A welding head's electrode force comes from a spring on a rod. Two of these, one behind the other, set how far the spring is compressed.
- Rod thread: M16 x 1.5.
- Spring: 35 mm outside, 19 mm inside, 140 N/mm, up to 3.9 kN with the head lifted. It presses directly on the first one.
- At the lowest force there are 47 mm of thread free for the pair.
- The wheels feel 0.83 of the spring's force. An operator should be able to change it in steps of about 50 N.
- Setting is done by hand, in a place where a spanner has little swing. The top of a copper shunt lies 25 mm under the rod's axis, and hoses run above. Between them, a bar from the front can swing some 100 degrees.
- The head jolts with every duct, and the setting must hold.

120 a year.

Round nuts with holes for a bar suit the tight place, as the bar can be moved from hole to hole. Each has four 6 mm holes round its rim, so every quarter turn offers a new grip. That takes 90 of the 100 degrees that the bar has. A quarter turn is 0.375 mm, which changes the spring by 53 N and the wheels by about 43 N.

The diameter is 46 mm, which clears the shunt by 2 mm. Inside the 1.5 mm chamfer a flat face of 43 mm remains, which carries the whole 35 mm spring. The holes go in 8 mm plus the drill's point and end some 5 mm short of the thread.

At 19 mm thick, two nuts take 38 of the 47 mm. The second is tightened against the first and locks it. I turn and tap them from C45 bar and drill the holes in a jig.

CAD program (FreeCAD, mm):

```python
"""Force nut."""

import math

import FreeCAD as App
import Part
from FreeCAD import Vector

JIG_POINT = 118  # the angle of a twist drill's point
FORCE_NUT = (46, 19)
FORCE_THREAD = (16, 1.5)


def circle(d, count, start=0):
    return [(d / 2 * math.cos(a), d / 2 * math.sin(a)) for a in (math.radians(start + 360 * k / count) for k in range(count))]


def blind(shape, d, points, way, depth, point=140):
    """Drilled holes that end in the drill's point."""
    tip = d * round(0.5 / math.tan(math.radians(point / 2)), 3)
    for p in points:
        # start 1 mm outside the face for a clean cut
        hole = Part.makeCylinder(d / 2, depth + 1, p - way, way)
        hole = hole.fuse(Part.makeCone(d / 2, 0, tip, p + way * depth, way))
        shape = shape.cut(hole)
    return shape


def turned(profile):
    """A profile of (radius, z) revolved about z."""
    points = [Vector(r, 0, z) for r, z in profile]
    face = Part.Face(Part.makePolygon(points + points[:1]))
    return face.revolve(Vector(0, 0, 0), Vector(0, 0, 1), 360)


def round_nut(size, thread):
    d, height = size
    r, bore = d / 2, thread / 2
    edge, bore_edge = 1.5, 0.5
    nut = turned([
        (r - edge, 0),
        (r, edge),
        (r, height - edge),
        (r - edge, height),
        (bore + bore_edge, height),
        (bore, height - bore_edge),
        (bore, bore_edge),
        (bore + bore_edge, 0),
    ])
    for u, v in circle(d, 4, 45):  # for a tommy bar
        nut = blind(nut, 6, [Vector(u, v, height / 2)], Vector(-u, -v, 0).normalize(), 8, JIG_POINT)
    return nut


result = round_nut(FORCE_NUT, FORCE_THREAD[0])
Part.show(result)
```
